Front shell of a reception robot's torso, white, 12 a year; guests lean on it and tap the screen. Datum: waist axis; y rearward, z from the floor.

- Rear shell meets it at y 0, 1 mm gap: half widths 173 at z 802 (lower rim), 210 at z 1,030, 206 near the top at z 1,416.
- Tablet: 240 × 170 mm, leaning back 23°, glass centred at y −183, z 1,166. Show its 197 × 148 mm picture, and the camera and button 108 mm to either side.
- Depth camera: 250 mm wide, front at y −96, z 1,304; needs a wide view.
- Floor camera: lens near y −141, z 845, looking 28° down with 120 × 90° of view.
- Shoulder shafts: 23 mm, at y 0, z 1,290. Neck shaft: 23 mm, on the axis; at the neck the shell must pass between z 1,390 and 1,403.

Dark panes will close the camera openings from inside. Four 20 mm posts, bonded inside at x ±178, z 1,225 and x ±105, z 915, will hold the shell; they are screwed to the torso's bulkhead from behind.

A shell 614 mm tall and curved both ways is a job for vacuum forming: ABS, 3 mm wall, 3° of draft on the flanks and 10 mm edges. All openings are cut after forming.

The upper front leans back 23°, parallel to the tablet. A bezel of 260 × 180 mm stands 7 mm proud of that plane, and about 24 mm proud of the belly that curves away at its lower edge, so the tablet lies within its hollow with 1 mm between glass and shell. Its sides slope by 42° and blend with an 11 mm root radius, so the sheet can follow. The 198 × 148 mm window frames the picture, and two 13 mm holes serve camera and button.

Above it, a 306 × 82 mm slot is wider than the depth camera, so its view to the sides is not cut. For the floor camera, a notch opens from 170 mm at z 865 to 306 mm at the lower rim.

The top dips to z 1,398 at the neck, 5 mm clear above; the draft lowers it toward the front, which leaves 3.5 mm below, over the front of the 40 mm neck housing. Half holes of 28 and 30 mm pass the shafts, so the shell comes off without touching arms or head.

The part in build123d (millimetres):

```python
"""Chest."""

import math
from functools import cache
from types import SimpleNamespace as Sizes
from build123d import *

WALL, EDGE = 3, 10  # formed ABS
DRAFT = 3  # on the formed shells' flanks
GAP = 1
PAST_RIM = 8  # a forming tool runs on past the trim line
TORSO_HEM = 802
TORSO = [(167, 765, 22), (213, 1030, 700), (206, 1416, 17), (92, 1416, 18), (68, 1398, 16)]
LEAN, SCREEN_Y, SCREEN_Z = 23, -180, 1165
CHEST = Plane((0, SCREEN_Y, SCREEN_Z), (1, 0, 0), (0, -math.cos(math.radians(LEAN)), math.sin(math.radians(LEAN))))
TORSO_FRONT = [(SCREEN_Y + (z - SCREEN_Z) * math.tan(math.radians(LEAN)), z, r) for z, r in ((1440, 0), (1080, 300))] + [(-130, 740)]
BACK_Y = 93
TORSO_BACK = [(58, 1440), (BACK_Y, 1330, 200), (BACK_Y, 900, 400), (84, 740)]
BEZEL = Sizes(size=(260, 180), corner=14, proud=7, slope=42, edge=5, root=11)
SCREEN, SLOT, SLOT_UP, WINDOW_R = (198, 148), (306, 82), 161, 3.5
TABLET = Sizes(size=(240, 170, 7.5), eyes=108, eye_d=13)  # 9.7 inch tablet: camera and home button at the short sides
TORSO_NOTCH = [(85, 865), (153, TORSO_HEM)]
DECK_Z, PITCH_Z = 1349, 1290


def level(z):
    return Plane.XY.offset(z)


def front(y):
    """The plane at y that looks forward; its u and v are x and z."""
    return Plane.XZ.offset(-y)


def flank(x):
    """The plane at x that looks to +x; its u and v are y and z."""
    return Plane.YZ.offset(x)


def both(half):
    """A whole outline from its half at +u."""
    return half + [(-c[0], *c[1:]) for c in half[::-1]]


def outline(corners, inset=0):
    """The face inside these corners, or inset from them all round."""
    if inset:
        turn = sum(a[0] * b[1] - a[1] * b[0] for a, b in zip(corners, corners[1:] + corners[:1]))
        corners = shifted([corners[-1], *corners, corners[0]], math.copysign(inset, turn))[1:-1]
    with BuildSketch() as sketch:
        Polygon(*[c[:2] for c in corners], align=None)
        for u, v, *radius in corners:
            if radius and radius[0]:
                fillet(sketch.vertices().sort_by_distance((u, v, 0))[0], radius[0])
    face = sketch.face()
    return face if face.normal_at().Z > 0 else -face


def oblong(width, height, radius=0, at=(0, 0)):
    return [(at[0] + u * width / 2, at[1] + v * height / 2, radius) for u, v in ((-1, -1), (1, -1), (1, 1), (-1, 1))]


def shifted(path, t):
    """The path that runs t to the left of this one, with concentric bends."""
    points = [Vector(*c[:2]) for c in path]
    lefts = [Vector(0, 0, 1).cross(b - a).normalized() for a, b in zip(points, points[1:])]
    result = []
    for corner, point, before, after in zip(path, points, [lefts[0], *lefts], [*lefts, lefts[-1]]):
        moved = point + (before + after) * (t / (1 + before.dot(after)))
        result.append((moved.X, moved.Y, corner[2] - t * math.copysign(1, before.cross(after).Z) if len(corner) > 2 and corner[2] else 0))
    return result


def prism(plane, corners, depth, mode=Mode.ADD, centred=False):
    """Extrudes an outline from the plane."""
    extrude((plane.offset(-depth / 2) if centred else plane) * outline(corners), amount=depth, dir=plane.z_dir, mode=mode)


def bosses(plane, points, diameter, depth, mode=Mode.ADD):
    with BuildSketch() as sketch:
        with Locations(*points):
            Circle(diameter / 2)
    extrude([plane * face for face in sketch.faces()], amount=depth, dir=plane.z_dir, mode=mode)


def holes(plane, points, diameter, depth):
    bosses(plane, points, diameter, depth, Mode.SUBTRACT)


def hull(face_view, side_view, edge, inset=0, pull=0):
    """The body that has both outlines, with rounded edges where they meet. With pull = -1 or 1 it is one half, drafted toward that end of y."""
    with BuildPart() as column:
        if pull:
            extrude(Plane((0, -pull * PAST_RIM, 0), (-pull, 0, 0), (0, pull, 0)) * outline(face_view, inset), amount=260, taper=DRAFT)
        else:
            extrude(Plane.XZ * outline(face_view, inset), amount=100, both=True)
    with BuildPart() as beam:
        extrude(Plane.YZ * outline(side_view, inset), amount=300, both=True)
    with BuildPart() as body:
        add(column.part)
        add(beam.part, mode=Mode.INTERSECT)
        fillet([e for e in body.edges() if all(p.part.shell().distance_to(e.position_at(0.5)) < 1e-3 for p in (column, beam))], edge - inset)
    return body.part


def half_view(profile, pull):
    """A shell's side outline, closed beyond its rim."""
    return profile + [(-pull * 40, profile[-1][1]), (-pull * 40, profile[0][1])]


def trimmed(pull, low, high):
    """Keeps the half of a shell on that side of the seam, between two heights."""
    prism(level(low), oblong(600, 400, 0, (0, pull * (200 + GAP / 2))), high - low, Mode.INTERSECT)


def notch(corners, past):
    """A trapezoid notch from its floor and mouth corners, running on past the edge."""
    (x0, z0), (x1, z1) = corners
    return both([(x0, z0, 6), (x1 + past * (x1 - x0) / abs(z1 - z0), z1 + math.copysign(past, z1 - z0))])


@cache
def torso_body(pull, inset):
    plain = hull(both(TORSO), half_view(TORSO_FRONT if pull < 0 else TORSO_BACK, pull), EDGE, inset, pull)
    if pull > 0:
        return plain
    with BuildPart() as bezel:
        face = outline(oblong(*BEZEL.size, BEZEL.corner), inset * math.tan(math.radians(45 - BEZEL.slope / 2)))
        extrude(CHEST.offset(BEZEL.proud - inset) * face, amount=-70, taper=-BEZEL.slope)
        fillet(bezel.faces().sort_by(Axis(CHEST.origin, CHEST.z_dir))[-1].edges(), BEZEL.edge - inset)
    with BuildPart() as body:
        add(plain)
        add(bezel.part)
        fillet([e for e in body.edges() if all(p.shell().distance_to(e.position_at(0.5)) < 1e-3 for p in (plain, bezel.part))], BEZEL.root + inset)
    return body.part


SHOULDER_PASS, NECK_PASS = 28, 30  # half of each hole lies in either shell


def shaft_passes():
    holes(flank(-250), [(0, PITCH_Z)], SHOULDER_PASS, 500)
    holes(level(DECK_Z), [(0, 0)], NECK_PASS, 100)


with BuildPart() as shell:
    add(torso_body(-1, 0))
    add(torso_body(-1, WALL), mode=Mode.SUBTRACT)
    trimmed(-1, TORSO_HEM, 1500)
    prism(CHEST.offset(-WALL - 1), oblong(*SLOT, WINDOW_R, (0, SLOT_UP)), 20, Mode.SUBTRACT)
    prism(CHEST, oblong(*SCREEN, WINDOW_R), 20, Mode.SUBTRACT)
    holes(CHEST, [(-TABLET.eyes, 0), (TABLET.eyes, 0)], TABLET.eye_d, 20)
    prism(front(-100), notch(TORSO_NOTCH, 12), 90, Mode.SUBTRACT)
    shaft_passes()

result = shell.part
```
